Each stripper plate on an O-ring gripper stands on one of these.

- Datum: the seat under the foot, z up; radii from the gripper's axis.
- Below: a carrier with a seat 4.83 wide, 0.9 deep, and an M2 screw at radius 19.5 that enters the foot by 4.5 mm.
- Around: a window in the cap, 5 by 13 with round ends, long side radial, centred at radius 22.3, from z = 7.2 to 19.9. The post slides in it by 6.3 mm.
- Above: the plate needs two M2.5 screws at radius 18.3 and 26.3, and a 2 mm dowel midway. At rest it must not touch the cap's face at z = 19.9.
- A sensor outside the housing must detect one post per gripper by a magnet, 3 across and 6 long, at radius 26.3 near the foot.
- Load: 122 N upward.
- 1,800 a year.

Load hardly matters here: 122 N on the 43 mm² left beside the top holes is about 3 MPa. The screw holes set the section and the material. With M2.5 threads in a post 4.75 mm wide, only about 1.1 mm of wall is left on each side, so it is 7075-T6.

- The outline, 4.75 by 12.75 mm with round ends, leaves 0.125 mm all round in the window. The seat locates the post and the window only leaves room.
- It is 20.7 mm long, so its top stands 0.8 mm above the cap. To ISO 2768-f the post may be 0.1 mm short, and the parts that set the cap's height above the seat can add 0.55 mm, which leaves 0.15 mm at worst. A post of 20 mm would stand only 0.1 mm above the cap and could end up 0.55 mm below its face, with the plate resting on the cap.
- It is milled standing on a foot of bar, then turned over and faced to length.
- The magnet's pocket is 3.1 mm wide and 6.2 mm deep. Every post has it, though one per gripper needs it; one part number is simpler to make and stock than two.

The part in CadQuery (millimetres):

```python
"""Ejector post. x = 0 is its middle, at radius 22.3, and x points outward. The top takes a stripper plate: two M2.5 and a 2 mm dowel. Every post has the magnet's pocket, so all six are alike."""

import math
import cadquery as cq

EDGE = 0.3                      # edge break and lead-in
MOUTH = 0.4                     # a hole's chamfer is this much wider than the hole
DRILL_POINT = 140
REAM_STOCK = 0.2
POST_R = 22.3
POST_W = 4.75
POST_PITCH = 8
POST_EDGE = 0.2
POST_TAP, POST_DOWEL = (2.5, 0.45, 5.6), (2, 4)     # tap: d, pitch, depth; ream: d, depth
POST_L = 20.7                   # 0.8 above the cap, so the plate clears it at worst
POST_SCREW_R = 19.5
SMALL_TAP = (2, 0.4, 5.2)
MAGNET_HOLE = (3.1, 6.2)
MAGNET_R = POST_R + POST_PITCH / 2


def point_length(d):
    return d / 2 / math.tan(math.radians(DRILL_POINT / 2))


def core_d(d, pitch):
    return round((d - pitch) * 20) / 20


def core_depth(depth, pitch):
    return depth + 2 * pitch


def pilot_d(d):
    return round(d - REAM_STOCK, 1)


def pilot_depth(depth):
    return depth + 0.7


def hole(*steps, mouth=MOUTH):
    """The room that a drilled hole takes, from z = 0 down: steps of (diameter, depth)."""
    points, top = [(0, 0), ((steps[0][0] + mouth) / 2, 0)], mouth / 2
    for d, depth in steps:
        points += [(d / 2, -top), (d / 2, -depth)]
        top = depth
    points.append((0, -top - point_length(steps[-1][0])))
    return cq.Workplane("XZ").polyline(points).close().revolve(360, (0, 0), (0, 1))


def tapped(tap, mouth=MOUTH):
    d, pitch, depth = tap
    return hole((d, depth), (core_d(d, pitch), core_depth(depth, pitch)), mouth=mouth)


def reamed(ream, mouth=MOUTH):
    d, depth = ream
    return hole(ream, (pilot_d(d), pilot_depth(depth)), mouth=mouth)


def from_below(room):
    """Turn a hole's room over, for what goes in from underneath."""
    return room.rotate((0, 0, 0), (1, 0, 0), 180)


magnet_d, magnet_depth = MAGNET_HOLE
magnet = (
    cq.Workplane("XY")
    .center(MAGNET_R - POST_R, 0)
    .circle(magnet_d / 2)
    .extrude(magnet_depth)
)

post = (
    cq.Workplane("XY")
    .slot2D(POST_PITCH + POST_W, POST_W)
    .extrude(POST_L)
    .faces(">Z").edges().chamfer(POST_EDGE)
    .faces("<Z").edges().chamfer(EDGE)
    .cut(reamed(POST_DOWEL, mouth=MOUTH / 2).translate((0, 0, POST_L)))
    .cut(tapped(POST_TAP).translate((-POST_PITCH / 2, 0, POST_L)))
    .cut(tapped(POST_TAP).translate((POST_PITCH / 2, 0, POST_L)))
    .cut(from_below(tapped(SMALL_TAP)).translate((POST_SCREW_R - POST_R, 0, 0)))
    .cut(magnet)
)

result = post
```
